- The push cap that starts a toy's light and tune. It passes a child's press through the casing to a small switch.
- Datum: tip of the switch's plunger at rest, z outward.
- Switch: plunger 3.5 mm across, travel 0.25 mm; its body's top lies at z −0.8.
- Casing: round hole of 6.0 mm; inner face at z 1.5, outer face at about z 3.7.
- It must not come out through the hole, and must still stand proud when pressed.
- It is put in from inside, before the switch.
- Load: a hard press of 30 N.
- 200,000 a year.

A plain turned shape does the job, and ABS moulded in one piece suits both the volume and the feel. The shank is 5.6 mm at the root and 5.4 mm at the tip, so it slides in the 6 mm hole with at least 0.2 mm a side.

A flange 7.6 mm across and 1.1 mm thick keeps it inside the casing. It leaves 0.4 mm of play to the inner face, so the cap never holds the switch down. At 4.7 mm long the cap stands about 1 mm proud, and 0.75 mm when pressed. The outer edge is rounded by 0.8 mm for the finger.

Solid, it would be a lump that sinks as it cools. Two blind holes of 1.3 mm, 3.3 mm deep, core it from the switch side. Between them a 1 mm web stays on the centre line, right over the plunger. The plunger still meets about 7 mm² of plastic, so 30 N gives some 4 MPa.

The model, in CadQuery:

```python
"""Button. Its axis is z, from the tip of the switch outward."""

import cadquery as cq

BUTTON_D = 5.6
BUTTON_FLANGE = 1.1

button = (
    cq.Workplane("XY")
    .circle(BUTTON_D / 2 + 1)
    .extrude(BUTTON_FLANGE)
    .union(cq.Workplane(obj=cq.Solid.makeCone(BUTTON_D / 2, BUTTON_D / 2 - 0.1, 4.7)))
    .faces(">Z")
    .edges()
    .fillet(0.8)
)
holes = (
    cq.Workplane("XY")
    .pushPoints([(1.15, 0), (-1.15, 0)])
    .circle(0.65)
    .extrude(3.3)
)

result = button.cut(holes)
```
